Inside the differential of a small delivery vehicle, two bevel pinions need an axle that also drives them round. One per vehicle, 30 a year.

From the differential's centre outward: the pinions have 10.02 mm bores and take their tooth load at a radius of about 21 mm. At the pin, the case wall runs from 32.75 to 37 mm radius, with a reamed 10.00 mm hole on each side. A gear ring with a 74 mm bore is slid over the case afterwards and covers both holes. The part must go in by hand from one side before that.

Peak torque on the case is 100 N m. The pinions turn on the part only in curves, in grease.

At 100 N m each side of the case pushes with 100 / (2 x 0.0349) = 1,430 N. The pinions load the pin 13.9 mm further in, so it bends with 19.9 N m. On 10 mm that is about 200 MPa. Mild steel would be close to yield and would wear under the pinions, so I use 42CrMo4, turned, hardened and ground.

The diameter is 9.97 mm: 0.03 free in the case, so it slides in by hand, and 0.05 free in the pinions for grease.

It is 73 mm long, so each end stays 0.5 mm inside the gear ring's bore. The ring then keeps it in place, without a clip or cross hole to weaken it. Chamfers of 0.6 mm lead it through the pinions.

CAD program (CadQuery, mm):

```python
"""Cross pin."""

import cadquery as cq

DIFF_D = 74

PIN_D = 9.97
PIN_LENGTH = DIFF_D - 2 * 0.5
EDGE = 0.6

result = (
    cq.Workplane("XY")
    .circle(PIN_D / 2)
    .extrude(PIN_LENGTH / 2, both=True)
    .faces("|Z")
    .chamfer(EDGE)
)
```
